Requirements for a short axle that holds one guide roller of a forklift mast, and a plastic pad that rubs on the facing rail. Datum: the flat steel face that it stands on, 16 mm thick.

- Seat in that face: 20 mm diameter; in some places a blind hole only 7.5 mm deep at full diameter.
- Roller: bore 35 mm, inner ring 24 mm wide, tread 30 mm wide. Its near side runs 6 mm off the face, and it must not slide off.
- Pad: stem 19 mm diameter and 8 mm long, pressed into the axle's free end, on 1 mm of shims.
- Facing rail: 38.1 mm from the face. The pad's head needs about 3 mm of that.
- Load: 14.5 kN across the axle, at the tread's middle.
- 2,400 a year, for dry indoor use.

The stub is turned in one piece from S355, which welds to the rail without preheating.

A 19.8 mm spigot, 7 mm long, centres it and stays clear of the bottom of the blind seat. Above it a flange 44 mm across and 6 mm thick sets the roller's distance and carries the weld. A weld ring at 44 mm has 1.6 times the bending strength of one round the bare 35 mm axle.

The journal is 35.016 mm for a light press fit. At the flange it bends under 14.5 kN × 15 mm, which gives 52 MPa. A circlip groove starts 30 mm from the face, right behind the inner ring, where the roller's load no longer bends the stub.

The stub ends at 34 mm, which leaves 4.1 mm for shims and pad. A 19 mm socket, 10 mm deep, takes the stem.

CAD program (CadQuery, mm):

```python
"""Roller stub. Welded into a rail or roller plate; it carries a mast roller and its thrust pad."""

import cadquery as cq

ROLLER_BORE = 35
ROLLER_W = 24
STUB_SHOULDER = 6
STUB_END = 34
STUB_SPIGOT = 20
STUB_SEAT = 7.5
PAD_STEM = 19
PAD_SOCKET = 10

CIRCLIPS = {20: (19, 1.2, 1.3), 25: (23.9, 1.2, 1.3), 35: (33, 1.5, 1.6)}  # DIN 471: groove, thickness, groove width


def clip_groove(shaft, z):
    """The ring that cuts a DIN 471 groove in a shaft, from z on."""
    root, _, width = CIRCLIPS[shaft]
    return cq.Workplane("XY", origin=(0, 0, z)).circle(shaft).circle(root / 2).extrude(width)


spigot, foot, journal, end = STUB_SPIGOT / 2 - 0.1, 0.5 - STUB_SEAT, ROLLER_BORE / 2 + 0.008, STUB_END
stub = (
    cq.Workplane("XZ")
    .polyline([(0, foot), (spigot - 1, foot), (spigot, foot + 1), (spigot, 0), (22, 0), (22, STUB_SHOULDER), (journal, STUB_SHOULDER),
               (journal, end - 0.5), (journal - 0.5, end), (0, end)])
    .close()
    .revolve(360, (0, 0, 0), (0, 1, 0))
    .cut(clip_groove(ROLLER_BORE, STUB_SHOULDER + ROLLER_W))
    .cut(cq.Workplane("XY", origin=(0, 0, end - PAD_SOCKET)).circle(PAD_STEM / 2).extrude(PAD_SOCKET))
)

result = stub
```
